- Job: keep two alignment sleeves captive but floating in a duplex fibre coupler. Two of this part meet back to back at the optical plane, one turned over, and must locate each other.
- Heights are from that plane; the fibre axes are 6.25 mm apart.
- Sleeves: slit zirconia, 1.62 mm outside, 6.8 long, centred on the plane. They need play all round and at both ends.
- Ferrules of 1.25 mm enter from outside and must find the sleeve.
- Housing pocket: 4.8 × 11.9 mm, 0.85 deep, centred between the axes.
- Dust caps grip a round surface 2.9 mm in diameter about each axis, from 0.8 to 4 mm high.
- Indoor air, dry or damp; 500 matings.
- 200,000 a year.

The sleeve must align the fibres by itself, so this part only cages it. Each 1.8 mm bore gives 0.18 mm of play on diameter and runs 3.5 mm to a lip. Two of them make 7.0 mm for a 6.8 mm sleeve.

The lip's 1.42 mm bore passes a ferrule but not the sleeve, even with the sleeve pushed fully aside. Bevels lead both in.

The tubes are 2.9 mm outside, which leaves a wall of only 0.55 mm. Unfilled PBT flows into that, and grows by less than 0.1 % in damp air. That is at most 0.012 mm on the 11.8 mm web, which has 0.1 mm of play in the pocket. PA6 would fill this wall too, but at some 1.3 % its web would gain 0.15 mm and jam there. Stepped pins in a precision mould form bore and lip in one go.

The 0.8 mm web has a 0.98 mm peg on one side and a 1.0 mm hole on the other, placed so that a second piece, turned over, plugs into the first. One mould serves both.

CAD program (CadQuery, mm):

```python
"""Sleeve holder. Two of these lie back to back, each with its peg in the other's hole; the sleeves float in the bores, behind the lips.

z = 0 is the optical plane; x = 0 is the middle of the coupler, and the fibre axes lie at x = 1.4.
"""

import cadquery as cq

PITCH, AXIS_X = 6.25, 1.4
WEB_L, WEB_W, WEB_T = 4.7, 11.8, 0.8  # 0.1 of play in the pocket suits unfilled PBT; PA6 would swell and jam
TUBE_D, TUBE_H, TUBE_BORE, TUBE_LIP, LIP_BORE = 2.9, 4.05, 1.8, 0.55, 1.42
TUBE_BEVEL, BORE_BEVEL = 0.15, 0.25
PEG_D, PEG_H, PEG_X, PEG_Y, PEG_PLAY = 1, 0.7, 2.7, 4.9, 0.02
BAYS = [(AXIS_X, s * PITCH / 2) for s in (1, -1)]

tube, bore, lip, step = TUBE_D / 2, TUBE_BORE / 2, LIP_BORE / 2, TUBE_H - TUBE_LIP
insert = cq.Workplane("XY").moveTo(AXIS_X, 0).rect(WEB_L, WEB_W).extrude(WEB_T)

# tubes, with a lead-in for the sleeve and one for the ferrule
insert = (
    insert.pushPoints(BAYS).circle(tube).extrude(TUBE_H)
    .pushPoints(BAYS).circle(lip).cutBlind(TUBE_H)
    .pushPoints(BAYS).circle(bore).cutBlind(step)
)
insert = insert.faces(">Z").edges(cq.selectors.RadiusNthSelector(-1)).chamfer(TUBE_BEVEL)
insert = insert.faces(">Z").edges(cq.selectors.RadiusNthSelector(0)).chamfer(BORE_BEVEL)
insert = insert.faces("<Z").edges("%CIRCLE").chamfer(BORE_BEVEL)

insert = (
    insert.moveTo(PEG_X, -PEG_Y).circle(PEG_D / 2).cutBlind(WEB_T)
    .moveTo(PEG_X, PEG_Y).circle((PEG_D - PEG_PLAY) / 2).extrude(-PEG_H)
    .faces("<Z").edges().chamfer(TUBE_BEVEL)
)

result = insert
```
